This plate closes the front of a fan-cooled control unit and carries its display board. Seen from the front, x runs left from the case's right side; z is height above the shelf; depths count from the case's front plane (mm).

- Space: 133.35 high, 225 wide. Case: 195 wide, underside z 10.
- Case threads M3: x 6 and 189, z 34 and 100.
- Cover tabs behind it, with screw holes: x 30 and 165, z 127.
- Display board: face 7 behind; M3 screws at x 18.5 and 176.5, z 85.5 and 111.5, and at 68/99.
- Display: 75 × 27, centred 132/99, reaching 2.5 forward.
- Keys: 9 mm caps at x 28, 44, 60 and 76, z 91 and 107. Lamps: x 87.5, same heights.
- Glued film: x 12 to 183, z 78 to 120.

About 17 l/s of air enters here. IP20; wiped with alcohol, no shedding. 1,500 a year.

Display, keys and air all pass through this plate, so most of its openings are settled by what lies behind it. I laser cut it from 3 mm aluminium 5052-H32, then drill the standoff holes and tap two more. Bare aluminium has no paint to shed and weighs a third of steel.

- **Thickness:** the display reaches 2.5 mm forward, so in a 3 mm plate it stays 0.5 mm below the face and the film lies flat. The tapped holes for the cover tabs also get six M3 pitches.
- **Outline:** 210 mm wide, from z 10 to 132.5, 0.85 mm under the height limit.
- **Air:** 27 slots of 3 × 58 mm open 4,700 mm², so 17 l/s enters at 3.6 m/s. They end 3 mm below the film.
- **Openings:** the display window has 0.5 mm of play, as have the 10 mm key holes.
- **Display board:** five 4.2 mm holes take pressed-in standoffs, and the film hides them.

The part in CadQuery (millimetres):

```python
"""Front plate. x and z are the brief's; the case's front plane lies at y = 470, and y grows toward the user."""

import cadquery as cq

WIDTH, LENGTH = 195, 470
BOTTOM = 10
EDGE = 6
CLEAR_D = 3.6
CLINCH_D = 4.2
FRONT_TABS = [(30, 127), (WIDTH - 30, 127)]
FRONT_W, FRONT_TOP, FRONT_T = 210, 132.5, 3  # standing on its feet, the unit fills half of a three-unit IEC 60297 rack space
FRONT_SCREWS = [(x, z) for x in (EDGE, WIDTH - EDGE) for z in (34, 100)]
FRONT_VENTS, FRONT_VENT = [(WIDTH / 2 + 6 * k, 46) for k in range(-13, 14)], (3, 58)
KEYS = [(28 + 16 * k, z) for z in (107, 91) for k in range(4)]
KEY_HOLE = 10
FRONT_LAMPS, LAMP_HOLE = [(87.5, 107), (87.5, 91)], 5.5
LCD, LCD_SIZE = (132, 99), (75, 27, 9.5)


def grid(centre, dx, dy):
    """Screw places: the corners of a rectangle, or the ends of a line if one side is 0."""
    return sorted({(centre[0] + i * dx / 2, centre[1] + j * dy / 2) for i in (-1, 1) for j in (-1, 1)})


DISPLAY_SCREWS = grid((WIDTH / 2, 98.5), 158, 26) + [(68, 99)]

face = LENGTH + FRONT_T
plate = (
    cq.Workplane("XZ", origin=(0, face, 0))
    .moveTo(WIDTH / 2, (BOTTOM + FRONT_TOP) / 2)
    .rect(FRONT_W, FRONT_TOP - BOTTOM)
    .extrude(FRONT_T)
    .edges("|Y")
    .fillet(1.5)
    .pushPoints(FRONT_VENTS)
    .rect(*FRONT_VENT)
    .cutBlind(FRONT_T)
    .pushPoints([LCD])
    .rect(LCD_SIZE[0] + 1, LCD_SIZE[1] + 1)
    .cutBlind(FRONT_T)
)
for points, d in ((KEYS, KEY_HOLE), (FRONT_LAMPS, LAMP_HOLE), (FRONT_SCREWS, CLEAR_D), (DISPLAY_SCREWS, CLINCH_D), (FRONT_TABS, 3)):
    plate = plate.pushPoints(points).circle(d / 2).cutBlind(FRONT_T)

result = plate
```
